In a vacuum valve, balls press a soft stainless gate onto its seal. A ring on the gate's back takes the balls. Datum: the gate's axis at the ring's ball face, y up.

- Gate: 118 mm diameter, with a 72 mm boss inside the ring and a keyway 8 mm wide on the x axis, reaching in to 28 mm from the centre. Six grooves in the gate under the ring, open at the rim, let the air out.
- Balls: 8 mm, on a 96 mm circle at 26 equal places counted from the top, the top and bottom ones left out.
- Motion: from shut, the balls move up 6.5 mm and must let the gate draw back 1.7 mm. The last 0.4 mm before shut works against the seal's 1,300 N.
- When shut, force on the gate must not drive the balls back.
- Load: up to 135 N on the most loaded ball.
- Thickness: 3 mm at most. No grease, no trapped air. 800 a year.

A ball with 135 N on a flat face presses with about 2.7 GPa, which would dent the gate. The ring is therefore 440C, cut from soft sheet, its tracks ball milled, then hardened and ground on both faces.

Each of the 24 tracks has three stretches. A shut ball stands on the ground face, 0.9 mm past the ramp, so nothing drives it back. Then comes a gentle ramp, 0.4 mm in 3.3 mm, which turns the seal's 1,300 N into about 160 N along the gate. The other 1.3 mm meets no seal force and falls steeply in 2 mm. Both slopes are given on the cutter's centre line. The steep cut shortens the gentle ramp, so the smaller ball's way steepens after 0.25 mm of fall; the seal then pushes with less than half its force, and 160 N stays the most.

The tracks have a 5 mm radius, a little wider than the ball. The deepest point leaves 0.9 mm of the 2.6 mm thickness.

The bore is 72.6 mm, loose on the boss. A 7.6 mm tongue in the keyway stops the ring from turning, and its root corners have a 0.5 mm radius against cracks in hardening.

The model, in CadQuery:

```python
"""Ball race. A hard ring that takes the balls for the soft gate; its tongue keeps it from turning."""

from math import cos, radians, sin
import cadquery as cq

RUNNING_PLAY = 0.3
QUENCH_R = 0.5  # inside corners of hardened pieces
GATE_D = 118
GATE_LIFT = 1.7
OVERRUN = 6.5
BALL_CIRCLE = 96
BALL_PLACES = 26
TRACK_D, RAMP, RAMP_RISE, LAND = 10, 3.3, 0.4, 1.2  # LAND: the cutter's centre starts down so far above a shut ball, which stands on the ground face
RACE_T, RACE_SEAT, TONGUE_W, KEYWAY_W = 2.6, 72, 7.6, 8
SLIDER_W = 11


def polar(r, angle):
    return r * cos(radians(angle)), r * sin(radians(angle))


def circle_of(d, count, start=0):
    return [polar(d / 2, start + 360 * k / count) for k in range(count)]


BALLS = [(x, up) for x, up in circle_of(BALL_CIRCLE, BALL_PLACES, 90) if abs(x) > SLIDER_W / 2]


def track_path(lift):
    """Centre line (y, z) of a ball track over an inner face: the gentle ramp that squeezes, then the steep one to the pocket."""
    return [(LAND, TRACK_D / 2), (LAND + RAMP, TRACK_D / 2 - RAMP_RISE), (OVERRUN, TRACK_D / 2 - lift)]


def ball_track(lift):
    brow, bend, pocket = (cq.Vector(0, y, z) for y, z in track_path(lift))
    gentle, steep, runs = (bend - brow).normalized(), (pocket - bend).normalized(), []
    r = TRACK_D / 2
    for a, b in ((brow - gentle, bend + gentle * 0.5), (bend - steep, pocket)):
        length = (b - a).Length
        run = (
            cq.Workplane(cq.Plane(origin=a, xDir=b - a, normal=(1, 0, 0)))
            .moveTo(-r, 0)
            .threePointArc(polar(r, 135), (0, r))
            .lineTo(length, r)
            .threePointArc((length + r * cos(radians(45)), r * sin(radians(45))), (length + r, 0))
            .close()
            .revolve(360, (0, 0, 0), (1, 0, 0))
        )
        runs.append(run)
    return runs


def race_key(width):
    return cq.Workplane("XY").center(RACE_SEAT / 2, 0).slot2D(KEYWAY_W + width, width).extrude(-RACE_T)


race = (
    cq.Workplane("XY")
    .circle(GATE_D / 2)
    .circle(RACE_SEAT / 2 + RUNNING_PLAY)
    .extrude(-RACE_T)
    .union(race_key(TONGUE_W))
    .edges("|Z")
    .edges(cq.selectors.BoxSelector((RACE_SEAT / 2 - 1, -TONGUE_W, -RACE_T), (RACE_SEAT / 2 + 1, TONGUE_W, 0)))
    .fillet(QUENCH_R)
)

for run in ball_track(GATE_LIFT):
    for x, up in BALLS:
        race = race.cut(run.translate((x, up, 0)))

result = race
```
